A toy robot's left forearm bends 0 to 80° at the elbow by hand and stays where it is put; this is its outer half, and it closes on an inner half that has screw seats 14.8 mm below the elbow axis and 4.3 back, and 22 below and 2.8 forward. Outward from that seam, the upper arm has a 5 mm pivot that turns in a 4.8 x 1 mm O-ring for about 30 mN m of friction, a 6.3 mm shoulder on the pivot starting at 5.6 mm and a cheek at 6.1 mm, while its underside lies 7.8 mm above the axis and serves as the stop when the arm is straight. At the wrist, 32 mm down, a 6.7 mm peg with a 6.5 x 1 mm ring turns on the forearm's axis, held by a 9.2 mm flange that starts 3.05 mm inside the end; 200,000 a year, for indoor play.

Friction at two joints decides this half. It is injection-moulded ABS, with a 1.5 mm wall and a straight pull.

At the elbow the ring's seat opens outward, toward the upper arm's cheek, so the ring can be pushed in after the forearm is closed. The seat has a radius of 3.35 mm, which leaves about 0.8 mm for the 1 mm cord. A 20° lead-in, 0.8 mm long with rounded edges, guides it in. The seat's floor is at 4.3 mm, so the pivot's shoulder at 5.6 mm closes a groove 1.3 mm wide and keeps the ring there.

The elbow end has a radius of 7.3 mm, at least 0.5 mm clear of the upper arm's underside. Behind it a finger rises to 7.8 mm and meets the underside when the arm is straight.

The end wall at the wrist is 2.8 mm thick, because it has to hold both a bearing for the peg and a seat for its ring. Two bosses take the screws, so none shows outside.

The part in build123d (millimetres):

```python
"""Forearm outer left."""

import math
from bisect import bisect
from functools import cache
from itertools import accumulate
from build123d import *

WALL, THIN_WALL, DRAFT, RIB_DRAFT = 1.8, 1.5, 1.5, 0.6
LIP, LIP_INSET, REBATE_INSET = 1.0, 1.0, 0.85  # stepped seam
SNUG = 0.05
PLAY = 0.15
LEAD_IN = 0.4
SCREW_LONG = 8
PILOT_R = 0.95
PILOT_DEPTH = 16.5
CLEAR_R = 1.25
BOSS_R = 2.5
WELL_R, WELL_BOSS_R, WELL_FLOOR = 2.45, 3.6, 1.6
RING_CORD = 1
RING_ROOM = 0.8
RING_GROOVE = 1.3
PIVOT_R = 2.5
WRIST_R = 3.35
RING_LEAD_ANGLE = 20
RING_LEAD_R = 0.2
ELBOW_LEAD = 0.8
FOREARM = 32
ELBOW_R = 7.5
ELBOW_GAP = 7.8
ELBOW_X = 6
ELBOW_SPIGOT = 0.4  # the pivot's shoulder reaches so far into the ring's lead-in
ELBOW_FLOOR = ELBOW_X - ELBOW_SPIGOT - RING_GROOVE
FOREARM_ROWS = [(-FOREARM, -7.8, 7.8, 7.6), (-27, -9.2, 9, 8.9), (-20, -11, 10.4, 10.7), (-13, -12, 11, 11.7), (-8.3, -11.3, 10.5, 11.2)]  # z, y from, y to, half width
FOREARM_PLATE = [(-9.4, -29.5), (-13.2, -15), (-12.4, -10), (-5, -10), (-5, -29.5)]
FOREARM_SCREWS = [(4.3, -14.8), (-2.8, -22)]
WRIST_WALL = 2.8
FOOT = [(2, -54.3, 36.6, 28.3), (4.5, -55.8, 37.7, 29.5), (9, -56, 38, 29.8), (15, -54.2, 37.3, 28.7), (21, -49.5, 35.5, 26), (26, -43.3, 33, 22.3), (30, -36.5, 29.5, 17.8), (33, -29, 24, 13), (34.5, -21, 16, 9)]


def rectangle(a0, a1, z0, z1):
    return [(a0, z0), (a1, z0), (a1, z1), (a0, z1)]


def polar(r, angle, centre=(0, 0)):
    return centre[0] + r * math.cos(math.radians(angle)), centre[1] + r * math.sin(math.radians(angle))


def slope(angle):
    return math.tan(math.radians(angle))


def corners(outline):
    """Each corner of an outline, with the outward normals of the sides before and after it."""
    points = [Vector(p) for p in outline]
    sides = list(zip(points, points[1:] + points[:1]))
    sense = -1 if sum(p.cross(q).Z for p, q in sides) < -1e-6 else 1
    normals = [(q - p).normalized().cross(Vector(0, 0, sense)) for p, q in sides]
    return zip(points, normals[-1:] + normals[:-1], normals)


def spaced(rows, count, eased=True):
    """Rows at even steps along curves that pass through the given ones and never overshoot them."""
    steps = [math.hypot(b[0] - a[0], max(abs(v - u) for u, v in zip(a[1:], b[1:]))) for a, b in zip(rows, rows[1:])]
    rates = [[(v - u) / h for u, v in zip(a, b)] for a, b, h in zip(rows, rows[1:], steps)]
    slopes = [rates[0], *([2 * p * q / (p + q) if p * q > 0 else 0 for p, q in zip(a, b)] for a, b in zip(rates, rates[1:])), rates[-1]]
    run, out = [0, *accumulate(steps)], []
    for i in range(count):
        s = i * run[-1] / (count - 1)
        k = min(bisect(run, s), len(steps)) - 1
        t, h = (s - run[k]) / steps[k], steps[k]
        ends = zip(rows[k], rows[k + 1], *((slopes[k], slopes[k + 1]) if eased else (rates[k], rates[k])))
        out.append([(1 + 2 * t) * (1 - t) ** 2 * a + t * (1 - t) ** 2 * h * p + t * t * (3 - 2 * t) * b + t * t * (t - 1) * h * q for a, b, p, q in ends])
    return out


def shrunk(rows, inset):
    """The rows of the body that lies so far inside (outside, if negative)."""
    z0, z1, end, way = rows[0][0], rows[-1][0], max(inset, 0), math.copysign(1, inset)
    out = []
    for row in rows:
        z = z0 + end + (row[0] - z0) * (z1 - z0 - 2 * end) / (z1 - z0)
        near = [(r, math.sqrt(max(inset**2 - (r[0] - z) ** 2, 0))) for r in rows if abs(r[0] - z) <= abs(inset) + 1e-9]
        out.append([z, *(s * way * min(s * way * r[i] - d for r, d in near) for i, s in ((1, -1), (2, 1), (3, 1)))])
    return out


class Half:
    """One side of a parting plane. A place is (a, z) in that plane and a height h along the pull."""

    def __init__(self, pull, across, along=(0, 0, 1), origin=(0, 0, 0)):
        self.pull, self.across, self.along, self.origin = Vector(pull), Vector(across), Vector(along), Vector(origin)

    def at(self, a, z, h=0):
        return self.origin + self.across * a + self.along * z + self.pull * h

    def plane(self, h=0):
        return Plane(self.at(0, 0, h), x_dir=self.across, z_dir=self.pull)

    def facet(self, place, normal, inset=0):
        """The plane through a place, moved in by inset. Its normal points out of the piece."""
        out = (self.at(*normal) - self.origin).normalized()
        return Plane(self.at(*place) - out * inset, z_dir=out)

    def facet_through(self, p, q, r, inset=0):
        normal = (Vector(q) - Vector(p)).cross(Vector(r) - Vector(p))
        return self.facet(p, tuple(normal * math.copysign(1, normal.Z)), inset)

    def hull(self, rows, full, inset=0, draft=DRAFT, count=16):
        """A smooth, drafted body through rows (z, a from, a to, height), which runs a little past the parting. full: 2 an ellipse, 5 nearly square; a pair if the sides differ."""
        rows = spaced(rows, 400)
        middle, reach = (rows[0][0] + rows[-1][0]) / 2, (rows[-1][0] - rows[0][0]) / 2
        sections = []
        for z, a0, a1, high in spaced(shrunk(rows, inset) if inset else rows, count, eased=False):
            centre, half, fine = (a0 + a1) / 2, (a1 - a0) / 2, []
            for k in range(201):
                c, s = polar(1, k * 0.9)
                n = full[c > 0] if isinstance(full, tuple) else full
                r = (abs(c) ** n + abs(s) ** n) ** (-1 / n)
                fine.append((centre + r * c * (half - slope(draft) * r * s * high), r * s * high))
            run = [0, *accumulate(math.dist(p, q) for p, q in zip(fine, fine[1:]))]
            step, points = run[-1] / 14, []
            for k in range(15):
                i = min(bisect(run, k * step), 200) - 1
                t = (k * step - run[i]) / (run[i + 1] - run[i])
                points.append([u + (v - u) * t for u, v in zip(fine[i], fine[i + 1])])
            points = [*((a1 + slope(draft) * k * step, -k * step) for k in (2, 1)), *points, *((a0 - slope(draft) * k * step, -k * step) for k in (1, 2))]
            points = [self.at(a, z + slope(draft) * h * (middle - z) / reach, h) for a, h in points]
            sections.append(Wire([Edge.make_spline(points, parameters=list(range(len(points)))), Edge.make_line(points[-1], points[0])]))
        return Solid.make_loft(sections)

    def pad(self, outline, levels, inset=0, radius=0):
        """A block over an outline, through levels of (height, set-back). With a radius, the outline is the path of a circle's centre."""
        wires = []
        for k, (h, back) in enumerate(levels):
            h, grow = h - inset * (k > 0) * (1 if k == len(levels) - 1 else 0.45), radius - back - inset
            spot = lambda p: self.at(p.X, p.Y, h)
            if radius:
                arcs = [[spot(p + way * grow) for way in (m, (m + n).normalized() if (m + n).length > 1e-6 else m.rotate(Axis.Z, 90), n)] for p, m, n in corners(outline)]
                wires.append(Wire([e for a, b in zip(arcs, arcs[1:] + arcs[:1]) for e in (Edge.make_three_point_arc(*a), Edge.make_line(a[2], b[0]))]))
            else:
                wires.append(Wire.make_polygon([spot(p + (m + n) * (grow / (1 + m.dot(n)))) for p, m, n in corners(outline)]))
        return Solid.make_loft(wires, ruled=True)

    def prism(self, outline, h0, h1, draft=DRAFT, inset=0, radius=0):
        """An outline drawn from h0 to h1. It has its size at h0, and narrows toward h1 by the draft."""
        return self.pad(outline, [(h0, 0), (h1, abs(h1 - h0) * slope(draft))], inset, radius)

    def panel(self, outline, top, bevel, inset=0, foot=5):
        """An armour panel with a bevelled edge."""
        back = (top - bevel - foot) * slope(DRAFT)
        return self.pad(outline, [(foot, -back), (top - bevel, 0), (top, bevel)], inset)

    def rib(self, outline, h0=0, h1=40, radius=0):
        """A rib with its free end at h0, thicker toward the wall."""
        return self.prism(outline, h0, h1, -RIB_DRAFT, radius=radius)

    def post(self, spot, r, h0, h1, draft=0):
        """A round post or hole with radius r at h0, narrower toward h1 by the draft."""
        base, length = Plane(self.at(*spot, h0), x_dir=self.across, z_dir=self.pull * (h1 - h0)), abs(h1 - h0)
        return Solid.make_cone(r, r - length * slope(draft), length, base) if draft else Solid.make_cylinder(r, length, base)

    def boss(self, spot, r, h0=0, h1=40):
        return self.post(spot, r, h0, h1, -RIB_DRAFT)

    def pilot(self, spot, h0, h1):
        """The hole for a thread-forming screw that comes from h0."""
        return self.post(spot, PILOT_R, h0, h1, RIB_DRAFT)

    def dome(self, spot, profile):
        """A turned boss along the pull, from (radius, height) points."""
        points = [(0, profile[0][1]), *profile, (0, profile[-1][1])]
        return Solid.revolve(Face(Wire.make_polygon([self.at(spot[0], spot[1] - r, h) for r, h in points])), 360, Axis(self.at(*spot), self.pull))

    def mouth(self, spot, r, h, way=1, size=LEAD_IN):
        """The lead-in of a hole that opens at h and runs that way along the pull."""
        return self.dome(spot, [(r + size + 0.1, h - 0.1 * way), (r - 0.1, h + (size + 0.1) * way)])

    def barrel(self, spot, angle, profile):
        """A turned body whose axis lies in the parting plane, from (distance along, radius) points."""
        points = [(profile[0][0], 0), *profile, (profile[-1][0], 0)] if profile[0][1] else profile
        face = Face(Wire.make_polygon([self.at(*polar(s, angle, spot), -r) for s, r in points]))
        return Solid.revolve(face, 360, Axis(self.at(*spot), self.at(*polar(1, angle)) - self.origin))

    def saddle(self, spot, angle, r, s0, s1):
        """Half a bearing bore in the parting plane, with straight sides where it passes the lip."""
        place = lambda side, h: self.at(*polar(side, angle + 90, polar(s0, angle, spot)), h)
        mouth = [place(r, 0), place(r + 0.2, -3), place(-r - 0.2, -3), place(-r, 0)]
        outline = Wire([Edge.make_three_point_arc(mouth[3], place(0, r), mouth[0]), *(Edge.make_line(p, q) for p, q in zip(mouth, mouth[1:]))])
        return Solid.extrude(Face(outline), self.at(*polar(s1 - s0, angle)) - self.origin)

    def layer(self, h0, h1):
        return self.post((0, 0), 400, h0, h1)

    def ring_seat(self, spot, r, h, floor, lead):
        """The bore for an O-ring, which opens at h with a rounded lead-in of that length."""
        way, flare = math.copysign(1, floor - h), r + lead * slope(RING_LEAD_ANGLE)
        profile = [(flare + 0.3, h - way), (flare + 0.3, h), (flare, h), (r, h + way * lead), (r, floor)]
        with BuildPart() as seat:
            add(self.dome(spot, profile))
            fillet([e for e in creases(seat.part, 10) if e.is_interior], RING_LEAD_R)
        return seat.part

    def level(self, edge):
        """How high an edge reaches."""
        return max((edge @ t - self.origin).dot(self.pull) for t in (0, 0.5, 1))

    def bevel(self, line, inset=0, draft=1):
        """The drafted plane through two places of the parting. Its normal points to the left of the line."""
        (a0, z0), (a1, z1) = line
        return self.facet((a0, z0, 0), (z0 - z1, a1 - a0, math.dist(*line) * slope(draft)), inset)

    def height(self, body, spot):
        """How high a body reaches over a place."""
        return max(((p - self.origin).dot(self.pull) for p, _ in body.find_intersection_points(Axis(self.at(*spot, -20), self.pull))), default=0)


OUTER = Half((1, 0, 0), (0, 1, 0))


def overlap(body, *others):
    with BuildPart() as common:
        add(body)
        for other in others:
            add(other, mode=Mode.INTERSECT)
    return common.part


def creases(body, least=20):
    """The edges at which two faces meet at more than that angle."""
    faces = {}
    for face in body.faces():
        for edge in face.edges():
            faces.setdefault(edge, []).append(face)
    return ShapeList(e for e, pair in faces.items() if len(pair) == 2 and pair[0].normal_at(e @ 0.5).get_angle(pair[1].normal_at(e @ 0.5)) > least)


def half_shell(half, skin, wall=WALL, seam=None, pilots=(), wells=(), meet=LIP, ribs=(), slots=()):
    """A skin less its room, with ribs and screw bosses. Pilot bosses cross the seam by meet and seat in the other half's well bosses.
    seam: "lip" or "rebate". Slots open the wall, and leave the ribs and bosses in them standing."""
    with BuildPart() as room:
        add([skin(half, wall), *slots])
        add([*ribs, *(half.boss(p, BOSS_R, -meet) for p in pilots), *(half.boss(p, WELL_BOSS_R) for p in wells)], mode=Mode.SUBTRACT)
    with BuildPart() as shell:
        add(skin(half, 0))
        split(bisect_by=half.plane())
        if seam == "lip":
            add(overlap(skin(half, LIP_INSET), half.layer(0.1 - LIP, 0.3)))
        if seam == "rebate":
            add(overlap(skin(half, REBATE_INSET), half.layer(-0.5, LIP)), mode=Mode.SUBTRACT)
        add(room.part, mode=Mode.SUBTRACT)
        if pilots:
            add([half.boss(p, BOSS_R, -meet, 0.5) for p in pilots])
            add([half.pilot(p, -meet - 0.5, min(max(half.height(skin(half, wall), p) - 0.4, SCREW_LONG - WELL_FLOOR - meet + 0.55), PILOT_DEPTH - meet)) for p in pilots], mode=Mode.SUBTRACT)
        for p in wells:
            add([half.post(p, WELL_R, meet + WELL_FLOOR, 40, -RIB_DRAFT), half.post(p, CLEAR_R, -1, meet + 2)] + [half.post(p, BOSS_R + 0.1, -1, meet)] * (not seam), mode=Mode.SUBTRACT)
    return shell.part


@cache
def forearm_skin(half, inset):
    with BuildPart() as skin:
        add(half.hull(FOREARM_ROWS, 3.4, inset, draft=1, count=8))
        add(half.prism([(0, 0), (0, -6)], -2, ELBOW_X, 1, inset, ELBOW_R - 0.2))
        if not inset:
            add(half.pad(FOREARM_PLATE, [(-2, -0.05), (4.8, 0.12), (6.8, 1.6)]))
            add(half.prism([(6, -9), (9.4, -9), (9.4, ELBOW_GAP), (7.7, ELBOW_GAP), (6, 3)], -1, 2.8, 1))  # elbow point, the stop at straight
    return skin.part


@cache
def foot(half, inset):
    return half.hull(FOOT, (2.5, 4.2), inset, draft=1)


def wrist_notch(half):
    return [half.saddle((0, 0), 90, WRIST_R + PLAY, -FOREARM - 25, WRIST_WALL + 0.1 - FOREARM)]


def forearm_half(half, ribs, eye, **screws):
    """The end wall is doubled, to seat the wrist's friction ring."""
    with BuildPart() as part:
        add(half_shell(half, forearm_skin, THIN_WALL, ribs=[half.prism(rectangle(-12, 12, -FOREARM, WRIST_WALL - FOREARM), 0, 12, -RIB_DRAFT), *ribs], **screws))
        add([*wrist_notch(half), half.saddle((0, 0), 90, WRIST_R + RING_ROOM, WRIST_WALL - RING_CORD - 0.2 - FOREARM, WRIST_WALL + 0.15 - FOREARM), *eye], mode=Mode.SUBTRACT)
    return part.part


@cache
def make_forearm_outer_left():
    """The groove of the elbow's friction ring opens outward with a lead-in, so that the pivot pushes the ring on to its floor."""
    eye = [OUTER.post((0, 0), BOSS_R + PLAY + SNUG, 2, 8), OUTER.ring_seat((0, 0), PIVOT_R + RING_ROOM + SNUG, ELBOW_X, ELBOW_FLOOR, ELBOW_LEAD)]
    return forearm_half(OUTER, [OUTER.boss((0, 0), PIVOT_R + 2.2, ELBOW_FLOOR - 1.3)], eye, pilots=FOREARM_SCREWS)


result = make_forearm_outer_left()
```
